Behind each large pad of a flute there is a gap to fill, and the pad must be levelled by hand until it seals.

- **Cup:** its inner floor is flat over 10.9 mm, then steps back by about 0.5 mm. At floor level, the room inside is 16.4 mm across.
- **Pad:** felt on card, 17.4 mm across. Its back lies 1.0 mm from the floor.
- **Centre:** a metal anchor with a flange 8.0 mm across is soldered to the floor.
- **Where the pad works:** it closes on a round rim, whose outer edge is up to 15.5 mm across.
- **Load:** a finger's press, spread round that rim.
- **Fitting:** a repairer must be able to trim it with a knife, by hundredths of a millimetre.
- **Yearly need:** 10,000, ten per flute.

The rim presses on the pad just where the cup's floor has stepped back, so without backing the felt would give way there. A flat ring carries that load inward to the floor.

It is 1.0 mm thick, which fills the gap. The outside is 16 mm: 0.25 mm beyond the largest rim all round, and still 0.2 mm clear of the cup's shoulder. The hole is 8.4 mm, so the ring drops over the 8.0 mm flange with 0.2 mm to spare, and rests on a band of flat floor 1.25 mm wide.

The material is card. It can be pared on one side with a knife to tilt the pad, which a metal ring would not allow. A flat ring without steps is also the cheapest shape to cut on a steel-rule die, which suits 10,000 a year.

The part in CadQuery (millimetres):

```python
"""Pad shim. Backs the pad over the rim, and is pared to level it."""

import cadquery as cq

CUP_T, CUP_H, CUP_SINK = 0.5, 3.8, 0.5
PAD_T = 2.7
PAD_PROUD = 0.9
CUP_FLOOR = CUP_H - CUP_SINK - CUP_T
SHIM_D, SHIM_HOLE, SHIM_T = 16, 8.4, round(CUP_FLOOR + PAD_PROUD - PAD_T, 1)

result = cq.Workplane("XY").circle(SHIM_D / 2).circle(SHIM_HOLE / 2).extrude(SHIM_T)
```
